In two joints of a robot's wrist, this part holds the outer ring of a thin crossed roller bearing in its housing and also carries the joint's shaft seal. Take the housing's step behind the bearing as zero; in one of the joints a loose 1 mm backing ring forms this step. The ring is 51 mm across and fills 0 to 5 mm. The housing's bore is 55 mm up to 4 mm, then a relief to 5.5 mm, then an M56x0.75 thread to its end at 9 mm; the moving part starts at 9.5 mm. The seal is 42x48x4. The joint sees 120 N along its axis and a tilting moment of 7.8 N m, and grease must stay in. Output is 3,000 a year.

Only 2 mm lies between the 51 mm bearing and the 55 mm bore, so the nut reaches in as a thin sleeve and centres the ring itself. The sleeve is 54.96 mm outside and 51.01 inside. It starts 0.3 mm off the housing's step, so the nut's inner shoulder presses on the bearing and nothing else.

Past that shoulder the bore narrows to 48.03 mm for 4 mm, which is the seal's seat. The M56x0.75 thread lies outside this thicker part; about 3.5 mm of it engages, nearly five turns. The nut ends flush with the housing at 9 mm. Low-strength thread locker keeps it from working loose and closes the thread to the grease.

No room is left for a hexagon, so four 2 mm holes in the end face take a pin spanner. I turn the nut from C45, which keeps the 2 mm sleeve stiff: thread and seal bore in the first chucking, pilot and bearing seat in the second.

CAD program (CadQuery, mm):

```python
"""Bearing nut. The step behind the bearing, the brief's zero, is at z = 10.5; z points out of the housing."""

import cadquery as cq

PLAY = 0.04
BOND = 0.03  # by which the seal's seat is wider than 48; the seal is pressed in, without compound
ROLLER_Z = 10.5
SEAL_Z = 15.5
NUT_END = 19.5
NUT_THREAD = 56
NUT_PILOT = 55
WRIST_SEAL = (42, 48)
SLIP = 0.01

start = ROLLER_Z + 0.3
pilot = (NUT_PILOT - PLAY) / 2
thread = NUT_THREAD / 2
bore = (51 + SLIP) / 2
seat = (WRIST_SEAL[1] + BOND) / 2
chamfer = 0.3

# The (radius, z) corners, with a lead-in on each edge that stands out
outside = [
    (pilot - chamfer, start),
    (pilot, start + chamfer),
    (pilot, SEAL_Z),
    (thread - chamfer, SEAL_Z),
    (thread, SEAL_Z + chamfer),
    (thread, NUT_END - chamfer),
    (thread - chamfer, NUT_END),
]
inside = [
    (bore + chamfer, start),
    (bore, start + chamfer),
    (bore, SEAL_Z),
    (seat + chamfer, SEAL_Z),
    (seat, SEAL_Z + chamfer),
    (seat, NUT_END - chamfer),
    (seat + chamfer, NUT_END),
]
piece = (
    cq.Workplane("XZ")
    .polyline(outside + inside[::-1])
    .close()
    .revolve(360, (0, 0, 0), (0, 1, 0))
)

# pin spanner holes
d, depth = 2, 2
hole = (
    cq.Workplane("XZ")
    .polyline([(0, 0), (d / 2, 0), (d / 2, -depth), (0, -depth - 0.3 * d)])
    .close()
    .revolve(360, (0, 0, 0), (0, 1, 0))
    .val()
)
holes = (
    cq.Workplane("XY", origin=(0, 0, NUT_END))
    .polarArray(51.6 / 2, 0, 360, 4)
    .eachpoint(lambda loc: hole.moved(loc), useLocalCoordinates=True)
)

result = piece.cut(holes)
```
